- Bottom plate of a small tracked classroom robot. It carries motors, idlers, battery and the posts under an upper plate. Datum: plate centre, x forward, y left, mm.
- Motor mounts: M2 at x 32.45 and 50.95, y ±38.5.
- Idler brackets: M2 at x −43.3, y ±42.5 and ±47.8; 2 mm press-in pins at x −48.1 and −38.5, y ±50.
- Battery: M2 at x −39.9 and −10.1, y ±18.
- Posts: M3 at (±57, ±40) and (14.4, ±30.8).
- Later wheeled versions: M2 pairs 18.5 apart along x, centred on (−0.5, ±40.3), (41.7, ±48.3) and (−43.3, ±48.3); caster M2 at (±57, ±6.75); 50 mm wheels at mid-length, inner faces at y ±46.
- The tracks' inner edges run at y ±57.7.
- Load: 35 N midway between axles 85 apart.
- Dry, indoors; 500 a year.

Everything here is a hole position in a flat plate, so I have it drilled and routed from 1.6 mm copper-free FR4. It needs no tooling and insulates the wiring above it.

At 128 x 106 mm the plate leaves 2 mm of material outside the idler pins and 4.7 mm to each track. A notch 58 mm long and 7.7 mm deep in each side clears the 50 mm wheels. Its inner corners keep the router's 1.2 mm radius.

The notches and four M2 holes leave 81.8 mm of width near the middle. The load gives 35 × 85 / 4 = 744 N·mm on 81.8 × 1.6² / 6 = 35 mm³, or 21 MPa, which is low for glass-epoxy.

Screw holes are 2.2 and 3.2 mm. The four pin holes are 2.0 mm, so that the pins grip. The corners are cut 10 x 13 mm, and two spare 2.8 mm holes sit near the rear posts.

CAD program (CadQuery, mm):

```python
"""Lower deck."""

import cadquery as cq

WHEELBASE = 85
DRIVE_X = 41.7
IDLER_X = DRIVE_X - WHEELBASE
MOTOR_Y = 54
CLAMP_PITCH = 18.5
CLAMP_SCREW_BACK = 15.5
ANGLE_SCREWS_Y = (42.5, 47.8)
ANGLE_PIN_D = 2
ANGLE_PIN_PITCH = 9.6
ANGLE_PIN_Y = 50
DECK_L, DECK_W, DECK_T, CORNER_X, CORNER_Y = 128, 106, 1.6, 10, 13
NOTCH_L, NOTCH_DEPTH = 58, 7.7
NOTCH_R = 1.2  # left by the router
POST_X = 57
POST_Y = 40
CLEAR = {2: 2.2, 2.5: 2.8, 3: 3.2}
PILLAR_AT = (14.4, 30.8)  # the middle of the upper deck rests on two pillars
LAYOUT_MOUNTS = [(-0.5, 40.3), (DRIVE_X, 48.3), (IDLER_X, 48.3)]  # clamp places of the wheeled layouts
LOWER_SPARE_HOLES = [(-51.8, 40.5)]  # on both sides
CASTER_X, CASTER_PITCH = 57, 13.5  # ball caster holes of the two-wheel layouts
HOLDER_X = -25
CELL_PITCH = 14.9
HOLDER_SCREW_Y = 18
SIDES = (-1, 1)


def grid(centre, dx, dy):
    return [(centre[0] + i * dx / 2, centre[1] + j * dy / 2) for i in SIDES for j in SIDES]


def both_sides(points):
    return [(x, side * y) for x, y in points for side in SIDES]


CORNER_POSTS = grid((0, 0), 2 * POST_X, 2 * POST_Y)
HOLDER_SCREWS = grid((HOLDER_X, 0), 2 * CELL_PITCH, 2 * HOLDER_SCREW_Y)
CLAMP_SCREWS = grid((DRIVE_X, 0), CLAMP_PITCH, 2 * (MOTOR_Y - CLAMP_SCREW_BACK))
ANGLE_SCREWS = both_sides([(IDLER_X, y) for y in ANGLE_SCREWS_Y])
ANGLE_PINS = grid((IDLER_X, 0), ANGLE_PIN_PITCH, 2 * ANGLE_PIN_Y)
PILLARS = both_sides([PILLAR_AT])
LAYOUT_HOLES = both_sides([(x + side * CLAMP_PITCH / 2, y) for x, y in LAYOUT_MOUNTS for side in SIDES]) + grid((0, 0), 2 * CASTER_X, CASTER_PITCH)
LOWER_HOLES = {ANGLE_PIN_D: ANGLE_PINS, CLEAR[2]: CLAMP_SCREWS + ANGLE_SCREWS + HOLDER_SCREWS + LAYOUT_HOLES, CLEAR[2.5]: both_sides(LOWER_SPARE_HOLES), CLEAR[3]: CORNER_POSTS + PILLARS}


def deck_blank():
    x, y = DECK_L / 2, DECK_W / 2
    blank = (
        cq.Workplane("XY")
        .polyline([(x, CORNER_Y - y), (x, y - CORNER_Y), (x - CORNER_X, y), (CORNER_X - x, y),
                   (-x, y - CORNER_Y), (-x, CORNER_Y - y), (CORNER_X - x, -y), (x - CORNER_X, -y)])
        .close()
        .extrude(DECK_T)
    )
    # room for the large wheels of other layouts
    notches = (
        cq.Workplane("XY")
        .pushPoints([(0, y), (0, -y)])
        .rect(NOTCH_L, 2 * NOTCH_DEPTH)
        .extrude(DECK_T)
        .edges("|Z")
        .fillet(NOTCH_R)
    )
    return blank.cut(notches)


deck = deck_blank()
for d, places in LOWER_HOLES.items():
    deck = deck.faces(">Z").workplane(origin=(0, 0, 0)).pushPoints(places).hole(d)

result = deck
```
